A knob on the back of a syringe pump's pusher drives a clamping plate through this stud, which must turn while the plate doesn't. Along the stud's axis, in mm from the pusher's front face, the 3 mm plate travels with its front between 0 and 4; it has a 5.2 mm hole, countersunk at 90° to 8.9 mm in front, and behind it come a 12 mm washer, 1 thick with a 4.3 bore, and an M4 nut 3.2 thick. A fixed M4 thread fills the pusher from 12 to its back at 20, where the knob follows with a blind M4 thread 5 deep. The plunger pushes on the plate with 156 N, as much as 9 mm off the stud's axis, and nothing may stand out of the plate's front. Wiping is with 70% ethanol, and 3,000 are needed a year.

Bending decides the material. The off-centre push gives 156 x 9 = 1,400 N mm, and an M4 core has a section modulus of 3.04 mm³, so it sees 460 N/mm². Ordinary stainless would bend; 17-4PH, bought as hardened bar, doesn't. The stud is turned from that bar on a tailstock centre and blackened.

The 7.8 mm head is a 90° cone that stays at least 0.1 mm below the plate's face. Behind it a 5 mm pivot ends in a shoulder 2.9 mm from the head's front, which leaves the plate 0.25 mm of play. The nut clamps the washer against this shoulder and not against the plate, so the plate stays free while the washer takes the thrust.

The overall length is 25 mm. With the plate fully forward the end stands 5.1 mm out of the pusher's back, so the knob takes its 5 mm of thread and clears the pusher by 0.1 mm.

CAD program (CadQuery, mm):

```python
"""Plate stud. z = 0 is the front of its head, not the pusher's front face; z runs back toward the knob."""

import cadquery as cq

STUD_D = 4
PLATE_STUD_L = 25
HEAD_D = 7.8
HEAD_RIM = 0.2
PIVOT_D = 5
PIVOT_L = 2.9
PLATE_STUD = [(0, 0), (HEAD_D / 2, 0), (HEAD_D / 2, HEAD_RIM), (PIVOT_D / 2, HEAD_RIM + (HEAD_D - PIVOT_D) / 2), (PIVOT_D / 2, PIVOT_L), (STUD_D / 2, PIVOT_L),
              (STUD_D / 2, PLATE_STUD_L - 0.5), (STUD_D / 2 - 0.5, PLATE_STUD_L), (0, PLATE_STUD_L)]

result = cq.Workplane("XZ").polyline(PLATE_STUD).close().revolve(360, (0, 0), (0, 1))
```
